We need the underside and lower side walls of a 24 kg benchtop laboratory instrument, 150 a year. Positions are from the middle of the front face, at bench level.

- End closures stand at y = 0 to 20 and 588 to 608. They are 515.4 mm wide, reach from z = 22.3 to 90, and have 62.7 mm lower corners.
- The hood, 520 mm wide outside, rests on your side rims at z = 90 with at most 35 N and must look flush.
- Four rubber feet, 20 mm high with M8 studs, sit at x = ±158, y = 40 and 568. They screw into posts above you.
- A 140 mm wide waste drawer (y = 224 to 364) slides on your floor and leaves through the left side. It brings its own front.
- A 50 mm fan blows warm air backward from y = 181, around x = -184. That air must leave downward, ahead of the drawer.

Indoors, with occasional wiping.

The tray closes the base but hardly carries it: each foot pinches it against a post, so weight goes straight through. That allows 2 mm 5052 sheet, which also fits between the 515.4 mm closures and the 520 mm hood.

One blank is laser-cut flat and rolled up at both sides to a 65 mm outside radius, leaving 5 mm of straight wall under the rim. A roll needs no press tool at 150 a year. The cut edges are brushed, then the tray is powder-coated.

The feet get 8.5 mm holes. Nineteen slots of 40 x 4 mm at y = 180 to 220 let the warm air out. Together they open about 2,970 mm², more than the fan's whole 50 mm circle.

The drawer's opening is 141 mm wide, 0.5 mm clear each side. It runs from the rim down the left wall and 3 mm into the flat floor. The hood still rests on the rim in front of it.

The model, in CadQuery:

```python
"""Base tray."""

import cadquery as cq

SIDES = (-1, 1)
HALF, DEPTH = 260, 608  # half the width; length of the base
SHEET = 2
BASE_Z = 20
DECK_Z = 90
TRAY_R = 65
TRAY_SLOTS = [(x, 200) for x in range(-150, 31, 10)]  # the fan's warm air leaves here
TRAY_SLOT = (40, 4)
FEET = [(s * 158, y) for y in (40, DEPTH - 40) for s in SIDES]
DRAWER_Y = (224, 364)
DRAWER_PLAY = 0.5


def middle(span):
    return (span[0] + span[1]) / 2


def level(z):
    return cq.Workplane("XY", origin=(0, 0, z))


def arch(half, z0, top, radius):
    """The case's section over the full depth, upside down: square at z0, with two round shoulders at top."""
    return (
        level(top)
        .box(2 * half, DEPTH, z0 - top, centered=(True, False, False))
        .faces("<Z")
        .edges("|Y")
        .fillet(radius)
    )


tray = arch(HALF, DECK_Z, BASE_Z, TRAY_R).cut(
    arch(HALF - SHEET, DECK_Z, BASE_Z + SHEET, TRAY_R - SHEET)
)

feet = level(BASE_Z).pushPoints(FEET).circle(4.25).extrude(SHEET)
slots = level(BASE_Z).pushPoints(TRAY_SLOTS).slot2D(*TRAY_SLOT, 90).extrude(SHEET)
tray = tray.cut(feet).cut(slots)

# the waste drawer passes through the left wall
drawer_x = (-HALF - 10, TRAY_R - HALF + 3)
drawer = (
    level(BASE_Z)
    .center(middle(drawer_x), middle(DRAWER_Y))
    .rect(drawer_x[1] - drawer_x[0], DRAWER_Y[1] - DRAWER_Y[0] + 2 * DRAWER_PLAY)
    .extrude(DECK_Z - BASE_Z)
    .edges("|Z")
    .fillet(2)
)
tray = tray.cut(drawer)

result = tray
```
